This upper housing closes a round floor robot, 225 mm across, 200,000 a year; heights are from the floor, x and y from the centre, front at −y. It laps a base rim at height 21, whose lip reaches radius 111.3 and height 23, and meets six base screw seats at height 52 on radius 95, at 60, 120, 190, 240, 300 and 350 degrees. It carries a hand-lifted lid and a front panel of radius 101.5, undersides at 66, parted at y −54.5; lid hooks 10 x 1.5 at (±95, 17) and (0, 95), catching at 49; 4.8 mm panel bosses at (±68, −66) and (±32, −85); a button at (0, −81) with 2.5 travel, over two 3 mm lamps at x ±9.5; and a hand-lifted tray, 104 wide from y −26 to 88. It retains brush spindles ending at 48.6 at (±64, −58) and, at 160 degrees and height 21, a jack with a 5 mm nose and a body 10 long and 7 high, and lets 1.8 L/s out behind.

Almost everything here hangs from one level, so I make a single ABS moulding with a 2 mm wall and a 2 mm deck at 64.5. A ring and a seam rib on the deck carry lid and panel at 66.

Bosses, spindle keepers, button guide and hook walls all point down, so one core forms them. The keepers end at 49.0, 0.4 above the spindles. A 1 mm skirt laps the base's lip with 0.2 clearance.

Seven slots, 3 x 22 mm, give about 450 mm², so the air leaves at 4 m/s. They face sideways and need the mould's one slide. They lie in a shallow recess with ribs between them.

Fingers need room. Side notches 18 mm wide above height 52 reach 5 mm under the lid's edge, and two wells beside the tray opening go down to 55. The notches run on down the wall as grooves 10 mm wide and 4 mm deep. An adult fingertip is about 16 mm wide, so notches no wider than the grooves would be 6 mm too narrow for it to get under the lid. I centre them on y 0.3, where they clear the base's screw seats and the hook slots, and their backing runs into the hook walls; at y 0 it would leave a crack of up to 0.1 mm beside those walls, too thin for the core to form.

The model, in FreeCAD:

```python
"""Shell."""

import FreeCAD as App
import Part
from FreeCAD import Vector
from math import cos, radians, sin, sqrt, tan

ORIGIN = [(0, 0)]


def polar(r, angle, about=(0, 0)):
    return about[0] + r * cos(radians(angle)), about[1] + r * sin(radians(angle))


def both(x, y):
    return [(-x, y), (x, y)]


WALL, THIN, RIB, DRAFT, LEAD, BLEND = 2, 1.5, 1.2, 0.6, 0.3, 0.5
RUN, PLAY = 0.2, 0.1                       # clearances: general; on the diameter of the jack's hole
CLEAR_S = 2.5
BOSS_S = 4.8
PILOT_L = 2.1
BOSS_L = 5.6
R = 112.5
Z_SEAM = 21
Z_RIM = 65
Z_TOP = 68
Z_LID = Z_TOP - WALL
Z_DECK = Z_LID - THIN
Z_CEILING = Z_DECK - WALL
SKIRT = 1
LIP = 1
LIP_H = 2
R_INSIDE = R - SKIRT - RUN - LIP
R_LID, R_RIM, R_REST, RIM_EDGE = 101.5, 102.2, 100.3, 1
SEAM_Y = -54.5
NOTCH_Y, NOTCH_W, NOTCH_DEEP, NOTCH_EDGE = -2, 10, 4, 0.6
NOTCH_X, Z_NOTCH = R_LID - 5, 52           # finger room under the lid's edge
LIFT_Y, LIFT_W = 0.3, 18                   # the notches above Z_NOTCH: they take a fingertip, and their backing runs into the hook walls
RECESS_W, RECESS_DEEP, Z_RECESS = 52, 3, 26
VENTS, VENT_PITCH, VENT_W, Z_VENT, Z_FIN = 7, 6, 3, (30, 52), 56    # heights
HOUSING_R = 95
Z_HOUSING = 52
HOUSING_ANGLES = (60, 120, 190, 240, 300, 350)
HOUSING_SCREWS = [polar(HOUSING_R, angle) for angle in HOUSING_ANGLES]
PANEL_SCREWS, Z_PANEL_BOSS = both(68, -66) + both(32, -85), 60.5
HOOK_OUT, HOOK_Y, HOOK_W, HOOK_T, HOOK_PLAY, Z_CATCH = 95, 17, 10, 1.5, 0.25, 49    # lid catches
HOOKS = {"right hook": ((HOOK_OUT, HOOK_Y), 0), "rear hook": ((0, HOOK_OUT), 90), "left hook": ((-HOOK_OUT, HOOK_Y), 180)}
GRIPS = both(65.5, HOOK_Y)
GRIP = (22, 24)
Z_GRIP = 55
SPRUE_PAD, Z_SPRUE = (0, -40), 65.2        # low enough for the sprue's stub to clear the lid
BUTTON_Y, BUTTON_BACK, BUTTON_FRONT, BUTTON_W = -81, 6.5, 8, (26, 36.5)
BUTTON_BOW = 3
BUTTON_TRAVEL = 2.5
BUTTON_FLANGE = 1.2
STEM_D = 6
Z_BUTTON_STOP = Z_LID - BUTTON_FLANGE - BUTTON_TRAVEL
JACK_ANGLE, JACK_NOSE, JACK_W, JACK_L = 160, 5, 7, 10
BRUSHES = both(64, -58)
Z_BELT = 46.5
Z_PULLEY_TOP = Z_BELT + 2.1
KEEPER_D, KEEPER_BORE, Z_KEEPER = 6, 3.6, Z_PULLEY_TOP + 0.4
TRAY_W = 104
TRAY_Y = (-26, 88)
TRAY_R = (15, 40)
Z_PLUNGER = 51
Z_STEM = Z_PLUNGER + 3
LAMPS = both(9.5, BUTTON_Y)
LAMP_WINDOW = 4.4


def lean(height, draft=DRAFT):
    return abs(height) * tan(radians(draft))


def outline(corners, z=0):
    """A polygon; a corner with a third number is rounded to that radius."""
    points = [c[:2] for c in corners]
    if sum(a[0] * b[1] - a[1] * b[0] for a, b in zip(points, points[1:] + points[:1])) < 0:
        corners = corners[::-1]
    points = [Vector(c[0], c[1], z) for c in corners]
    bends = []
    for k, corner in enumerate(corners):
        p = points[k]
        if len(corner) > 2:
            a = (points[k - 1] - p).normalize()
            b = (points[(k + 1) % len(points)] - p).normalize()
            half, r = a.getAngle(b) / 2, corner[2]
            middle = p + (a + b).normalize() * (r / sin(half) - r)
            bends.append((p + a * (r / tan(half)), middle, p + b * (r / tan(half))))
        else:
            bends.append((p,))
    edges = []
    for bend, following in zip(bends, bends[1:] + bends[:1]):
        if len(bend) > 1:
            edges.append(Part.Arc(*bend).toShape())
        edges.append(Part.LineSegment(bend[-1], following[0]).toShape())
    return Part.Wire(edges)


def slab(face, z0, z1):
    """The flat face, extruded straight between two heights."""
    return face.translated(Vector(0, 0, min(z0, z1))).extrude(Vector(0, 0, abs(z1 - z0)))


def pad(w, h, at, z0, z1, turn=0, draft=DRAFT):
    """A block, true at z0 and drawn in by the draft toward z1."""
    x, y, d = w / 2, h / 2, lean(z1 - z0, draft)
    block = Part.makeWedge(-x, 0, -y, d - y, d - x, x, abs(z1 - z0), y, y - d, x - d)
    upright = App.Rotation(Vector(1, 0, 0), 90 if z1 > z0 else -90)
    block.Placement = App.Placement(Vector(at[0], at[1], z0), App.Rotation(Vector(0, 0, 1), turn) * upright)
    return block


def rounded_pad(w, h, r, at, z0, z1):
    """A block with round corners, true at z0 and drawn in by the draft toward z1."""
    sections = []
    for z, d in ((z0, 0), (z1, lean(z1 - z0))):
        x, y = w / 2 - d, h / 2 - d
        sections.append(outline([(at[0] + i * x, at[1] + j * y, r - d) for i, j in ((-1, -1), (1, -1), (1, 1), (-1, 1))], z))
    return Part.makeLoft(sections, True, True)


def turned(section, places=ORIGIN):
    """A half section (r, z) revolved about an upright axis at each place."""
    face = Part.Face(outline(section)).rotated(Vector(0, 0, 0), Vector(1, 0, 0), 90)
    solid = face.revolve(Vector(0, 0, 0), Vector(0, 0, 1), 360)
    return [solid.translated(Vector(x, y, 0)) for x, y in places]


def boss(places, d, z0, z1, draft=DRAFT, blend=0):
    """Round bosses from their root z0, blended into the wall, to their free end z1, where they are d across."""
    r, sunk = d / 2 + lean(z1 - z0, draft), z0 - (0.2 if z1 > z0 else -0.2)
    root = [(0, sunk), (r + blend + 0.1, sunk), (r + blend + 0.1, z0), (r, z0, blend)] if blend else [(0, z0), (r, z0)]
    return turned([*root, (d / 2, z1), (0, z1)], places)


def bore(places, d, z0, z1, draft=DRAFT, lead=0):
    """Holes d across at their mouth z0, with a lead-in, narrowing toward z1."""
    mouth = [(d / 2 + lead, z0), (d / 2, z0 + (lead if z1 > z0 else -lead))] if lead else [(d / 2, z0)]
    return turned([(0, z0), *mouth, (d / 2 - lean(z1 - z0, draft), z1), (0, z1)], places)


def pin_hole(places, d, z0, z1, lead=0):
    return bore(places, d, z0, z1, 0, lead)


def cross(at, w, t, z0, z1, turn=0):
    """A post of two crossed ribs, w across and t thick at its root z0."""
    return [pad(w, t, at, z0, z1, angle) for angle in (turn, turn + 90)]


def beyond(r, w, z0, z1):
    """What lies outside radius r at the rear: w wide there, and flaring outward; drawn in from z0 down to z1."""
    y = sqrt(r ** 2 - (w / 2) ** 2)
    sections = []
    for z in (z0, z1):
        d = lean(z - z0) * sqrt(1 + (18 / 12) ** 2)    # the flanks run 18 out on 12 back
        sections.append(outline([*both(w / 2 - 3 - d, y - 2), *both(w / 2 + 15 - d, y + 10)[::-1]], z))
    flare = Part.makeLoft(sections, True, True)
    return flare.cut(Part.makeCone(r + lean(z1 - z0), r, z0 - z1, Vector(0, 0, z1)))


def notches(x, w, z0, z1, y=NOTCH_Y):
    return [pad(20, w, at, z0, z1) for at in both(x + 10, y)]


def notch_edges(part):
    """Where the flanks of both grooves meet the round wall."""
    return [edge for edge in part.Edges for middle in [edge.CenterOfMass]
            if abs(abs(middle.y - NOTCH_Y) - NOTCH_W / 2) < 0.6 and abs(middle.x) > R - 1 and edge.Length > NOTCH_W]


def button_outline(grow=0, y=BUTTON_Y):
    back, front = both(BUTTON_W[0] / 2, y + BUTTON_BACK), both(BUTTON_W[1] / 2, y - BUTTON_FRONT + BUTTON_BOW)
    corners = [Vector(*p, 0) for p in (front[1], back[1], back[0], front[0])]
    edges = [Part.LineSegment(a, b).toShape() for a, b in zip(corners, corners[1:])]
    edges.append(Part.Arc(corners[3], Vector(0, y - BUTTON_FRONT, 0), corners[0]).toShape())
    # Offset in and out again, which rounds the corners to 2.5
    return Part.Face(Part.Wire(edges)).makeOffset2D(-2.5).makeOffset2D(2.5 + grow)


def tray_outline(grow=0):
    x, front, back = TRAY_W / 2 + grow, TRAY_Y[0] - grow, TRAY_Y[1] + grow
    r_front, r_back = TRAY_R[0] + grow, TRAY_R[1] + grow
    return Part.Face(outline([(-x, front, r_front), (x, front, r_front), (x, back, r_back), (-x, back, r_back)]))


def shell_room():
    """The hollow of the shell, with the backing of the notches and of the rear recess left standing."""
    rebate, wall = Z_SEAM + LIP_H + RUN, R_INSIDE + 0.2
    room = turned([(0, rebate), (wall, rebate), (wall - lean(Z_RIM - rebate), Z_RIM - WALL, BLEND), (R_RIM + WALL, Z_LID - WALL - 0.2), (R_RIM + 0.5, Z_CEILING), (0, Z_CEILING)])[0]
    room = room.cut(notches(R - NOTCH_DEEP - WALL - 0.5, NOTCH_W + 2 * WALL, Z_LID, Z_SEAM))
    room = room.cut(notches(NOTCH_X - WALL, LIFT_W + 2 * WALL + 0.4, Z_LID, Z_NOTCH - WALL, LIFT_Y))
    room = room.cut(beyond(R - RECESS_DEEP - WALL - 0.4, RECESS_W + WALL / 2, Z_LID, Z_RECESS - WALL))
    return room.fuse(boss(ORIGIN, 2 * (R - SKIRT), Z_SEAM - 1, rebate, 0)).removeSplitter()


VENT_X = [VENT_PITCH * (k - (VENTS - 1) / 2) for k in range(VENTS)]


def vent(x):
    """An upright slot through the rear wall."""
    r = VENT_W / 2
    low, high = Z_VENT[0] + r, Z_VENT[1] - r
    a, b, c, d = Vector(x - r, R, low), Vector(x - r, R, high), Vector(x + r, R, high), Vector(x + r, R, low)
    wire = Part.Wire([
        Part.LineSegment(a, b).toShape(),
        Part.Arc(b, Vector(x, R, Z_VENT[1]), c).toShape(),
        Part.LineSegment(c, d).toShape(),
        Part.Arc(d, Vector(x, R, Z_VENT[0]), a).toShape(),
    ])
    return Part.Face(wire).extrude(Vector(0, -10, 0))


def make_shell():
    # Wall, bevelled rim, and the deck with the ring on which lid and panel lie
    shell = turned([(0, Z_SEAM), (R, Z_SEAM), (R - lean(Z_RIM - Z_SEAM), Z_RIM, RIM_EDGE), (R_RIM, Z_LID), (R_RIM, Z_DECK),
                    (R_REST, Z_DECK), (R_REST, Z_LID), (R_REST - RIB, Z_LID), (R_REST - RIB, Z_DECK), (0, Z_DECK)])[0]
    shell = shell.fuse(pad(2 * sqrt(R_REST ** 2 - SEAM_Y ** 2) - 2.5, 2.4, (0, SEAM_Y), Z_DECK, Z_LID, draft=0))
    shell = shell.fuse(boss([SPRUE_PAD], 6, Z_DECK, Z_SPRUE))
    # Side notches, which reach under the lid's edge and run down the wall as grooves, and the rear recess
    core = pad(2 * (R - NOTCH_DEEP), 2 * NOTCH_W, (0, NOTCH_Y), Z_SEAM, Z_NOTCH)
    grooves = [notch.cut(core) for notch in notches(NOTCH_X, NOTCH_W + 0.2, Z_TOP, Z_SEAM)]
    shell = shell.cut(grooves)
    shell = shell.cut(notches(NOTCH_X, LIFT_W + 0.2, Z_TOP, Z_NOTCH, LIFT_Y)).removeSplitter()
    shell = shell.makeFillet(NOTCH_EDGE, notch_edges(shell))
    shell = shell.cut(beyond(R - RECESS_DEEP - 0.4, RECESS_W, Z_LID, Z_RECESS))
    shell = shell.cut(shell_room())
    # Exhaust: slots with a rib between each two
    fins = []
    for x in VENT_X[:-1]:
        x += VENT_PITCH / 2
        y = sqrt((R - 0.5) ** 2 - x ** 2)
        fin = outline([(x - 1.1, y - 3.6), (x + 1.1, y - 3.6), (x + 0.9, y), (x - 0.9, y)])
        fins.append(slab(Part.Face(fin), Z_RECESS, Z_FIN))
    shell = shell.fuse(fins).cut([vent(x) for x in VENT_X])
    shell = shell.cut(Part.makeCylinder((JACK_NOSE + PLAY) / 2, 6, Vector(*polar(R - 4, JACK_ANGLE), Z_SEAM), Vector(*polar(1, JACK_ANGLE), 0)))
    # Post that keeps the jack down in its cradle
    shell = shell.fuse(cross(polar(R_INSIDE - JACK_L + 1, JACK_ANGLE), 5.5, 1.8, Z_CEILING + 1, Z_SEAM + JACK_W / 2 + RUN, JACK_ANGLE))
    # Opening for the tray with a finger well on each side, and bosses for the housing screws
    for at in GRIPS:
        shell = shell.fuse(rounded_pad(GRIP[0] + 2 * THIN, GRIP[1] + 2 * THIN, 4 + THIN, at, Z_CEILING, Z_GRIP - THIN))
        shell = shell.cut(rounded_pad(*GRIP, 4, at, Z_DECK, Z_GRIP))
    shell = shell.cut(slab(tray_outline(0.4), Z_DECK, Z_CEILING))
    shell = shell.fuse(boss(HOUSING_SCREWS, BOSS_L, Z_CEILING, Z_HOUSING, blend=BLEND))
    shell = shell.cut(bore(HOUSING_SCREWS, PILOT_L, Z_HOUSING, Z_CEILING, lead=LEAD))
    # Keepers that hold the brush spindles down in their towers
    shell = shell.fuse(boss(BRUSHES, KEEPER_D, Z_CEILING, Z_KEEPER, blend=BLEND))
    shell = shell.cut(bore(BRUSHES, KEEPER_BORE, Z_KEEPER, Z_CEILING))
    # Cups for the panel's bosses; the button's pocket, with its guide and the lamps' windows
    shell = shell.fuse(boss(PANEL_SCREWS, BOSS_S + 0.6 + 2 * THIN, Z_CEILING, Z_PANEL_BOSS - THIN))
    shell = shell.cut(bore(PANEL_SCREWS, BOSS_S + 0.5, Z_DECK, Z_PANEL_BOSS, lead=LEAD))
    shell = shell.cut(pin_hole(PANEL_SCREWS, CLEAR_S, Z_PANEL_BOSS, Z_PANEL_BOSS - THIN))
    shell = shell.fuse(slab(button_outline(BUTTON_FLANGE + 0.5 + THIN), Z_CEILING, Z_BUTTON_STOP - THIN))
    shell = shell.cut(slab(button_outline(BUTTON_FLANGE + 0.5), Z_DECK, Z_BUTTON_STOP))
    shell = shell.fuse(boss([(0, BUTTON_Y)], STEM_D + 2 * THIN, Z_BUTTON_STOP - THIN, Z_STEM))
    shell = shell.cut(bore([(0, BUTTON_Y)], STEM_D + RUN, Z_BUTTON_STOP, Z_STEM, lead=LEAD))
    shell = shell.cut(pin_hole(LAMPS, LAMP_WINDOW, Z_BUTTON_STOP - THIN, Z_BUTTON_STOP, LEAD))
    # Slots for the lid's hooks, each with a wall under whose edge the barb catches
    for at, way in HOOKS.values():
        shell = shell.fuse(pad(WALL, HOOK_W + 2, polar(HOOK_PLAY + WALL / 2, way, at), Z_CEILING, Z_CATCH, way))
        shell = shell.cut(pad(HOOK_T + 2, HOOK_W + 2 * RUN, polar(HOOK_PLAY - (HOOK_T + 2) / 2, way, at), Z_DECK, Z_CEILING, way, 0))
    return shell.removeSplitter()


result = make_shell()
Part.show(result)
```
